Two rods keep the gripper of a small robot arm level. This part joins them at the elbow, where it turns freely on a 4 mm brass tube while keeping its own angle to the ground.

With the elbow axis as origin, x forward and z up, the rear rod's M4 pin is at (−37, 16) and the front rod's at (12, 17). Both rods lie on the right side. The part has 5.6 mm of width, between a fork's wall on its right and the forearm on its left.

The forearm's tail, 35 mm long with a rounded end of 5.7 mm radius, sweeps over the left face and crosses the rear pin. The rear pin has to be fixed in this part, so that only the rod's eye turns on it.

The rods pass a moment of about 0.02 N m. Build quantity is 100 a year; classroom use.

Three pivots and little load call for a flat plate; the difficulty is the rear pin. The forearm's tail passes over it, so nothing there may rise above the left face.

I make the plate 5 mm thick, which leaves 0.3 mm on each side, and sink a recess 2.6 mm deep into the left face. An M4 button head, 2.2 mm high, lies below the surface in it. The 2.4 mm web under the head is what the pin is clamped to. Round the front pin and along the upper edge the plate keeps its full thickness as a stiffening rim, and a full-height hub remains at the elbow.

It is printed flat in PLA with the recess up and the web solid, because the clamped pin squeezes it. The rear rod pulls 19 to 40 mm from the elbow axis and the front rod 13 to 21 mm, as the arm moves, so the moment makes only 0.5 to 1 N at the rear pin and 1 to 1.5 N at the front one. The elbow is reamed to 4.03 mm and the pins are drilled to 4.1 mm, all in one jig, since their spacing sets how level the gripper stays.

The part in build123d (millimetres):

```python
"""Rocker."""

from math import atan2, cos, degrees, radians, sin
from build123d import *

Y = Vector(0, 1, 0)
LOW = (Align.CENTER, Align.CENTER, Align.MIN)
LEVEL_REAR = (-37, 16)  # x, z: elbow to the rear rod's pin
LEVEL_FRONT = (12, 17)  # x, z: elbow to the front rod's pin
PLAY = 0.3  # between printed faces that pass each other
LEAD_IN = 0.4
EDGE = 0.6  # broken edge of a print
SOFT_EDGE = 0.8  # rounded edge of a print
PIVOT_D = 4.1  # drilled, for an M4 screw; with this play the gripper stays level within 3 degrees
TUBE_SEAT = 4.03  # reamed, for a 4 mm tube; shoulder and elbow then let the tool rock 2 mm to either side
FORE_Y = (-7, 0)
ROCKER_Y = (FORE_Y[0] - PLAY - 5, FORE_Y[0] - PLAY)
ROCKER_R, ROCKER_SAG, ROCKER_CROWN, ROCKER_RECESS = 5.5, 2.5, 1, 2.6
ROCKER_POINT, ROCKER_CORNER = (7.5, 7), (-1, 19)  # x, z: tip and inner corner of the raised rim


def polar(r, angle):
    return r * cos(radians(angle)), r * sin(radians(angle))


def side(y):
    """The sketch plane at y, with x forward and z up. A positive extrusion runs to the right."""
    return Plane.XZ.offset(-y)


def bore(start, way, length, d, lead_in=LEAD_IN):
    """Cuts a hole from start along way, with a lead-in at each end."""
    for point, inward in ((Vector(start), way), (Vector(start) + way * length, -way)):
        with Locations(Plane(point, z_dir=inward)):
            Cylinder(d / 2, length, align=LOW, mode=Mode.SUBTRACT)
            Cone(d / 2 + lead_in, d / 2, lead_in, align=LOW, mode=Mode.SUBTRACT)


def cross_bore(x, z, span, d):
    """Cuts a hole across the arm, between two y."""
    bore((x, span[0], z), Y, span[1] - span[0], d)


def rim(part, axis, *ends):
    """The outer edges of a part's first (0) or last (-1) faces along an axis."""
    levels = part.faces().filter_by(axis).group_by(axis)
    return [edge for end in ends for face in levels[end] for edge in face.outer_wire().edges()]


right, left = ROCKER_Y
hub, front, rear = Vector(0, 0), Vector(LEVEL_FRONT), Vector(LEVEL_REAR)
outward = lambda a, b, bow: degrees(atan2((b - a).Y, (b - a).X) - 2 * atan2(2 * bow, (b - a).length)) - 90
sides = ((hub, front, 0), (front, rear, ROCKER_CROWN), (rear, hub, -ROCKER_SAG))
spans = [(a + polar(ROCKER_R, outward(a, b, bow)), b + polar(ROCKER_R, outward(a, b, -bow))) for a, b, bow in sides]
with BuildPart() as rocker:
    with BuildSketch(side(left)):
        with BuildLine():
            Line(*spans[0])
            SagittaArc(*spans[1], -ROCKER_CROWN)
            SagittaArc(*spans[2], ROCKER_SAG)
            for (_, end), (start, _) in zip(spans, spans[1:] + spans[:1]):
                RadiusArc(end, start, -ROCKER_R)
        make_face()
    extrude(amount=left - right)
    chamfer(rim(rocker, Axis.Y, 0, -1), EDGE)
    # The recess leaves a hub and a raised rim. The rear screw's low head lies in it, clear of the forearm's tail
    with BuildSketch(side(left)):
        beyond, below = front.X + 2 * ROCKER_R, -2 * ROCKER_R
        Polygon((rear.X, below), (beyond, below), (beyond, front.Y), ROCKER_POINT, ROCKER_CORNER, (rear.X + ROCKER_R, rear.Y + ROCKER_R - 1),
                (rear.X, rear.Y + 2 * ROCKER_R), (rear.X - 2 * ROCKER_R, rear.Y), align=None)
        fillet(vertices(), 1)
        Circle(ROCKER_R - SOFT_EDGE, mode=Mode.SUBTRACT)
    extrude(amount=ROCKER_RECESS, mode=Mode.SUBTRACT)
    cross_bore(0, 0, ROCKER_Y, TUBE_SEAT)
    cross_bore(*LEVEL_FRONT, ROCKER_Y, PIVOT_D)
    bore((rear.X, right, rear.Y), Y, left - right - ROCKER_RECESS, PIVOT_D, PLAY)

result = rocker.part
```
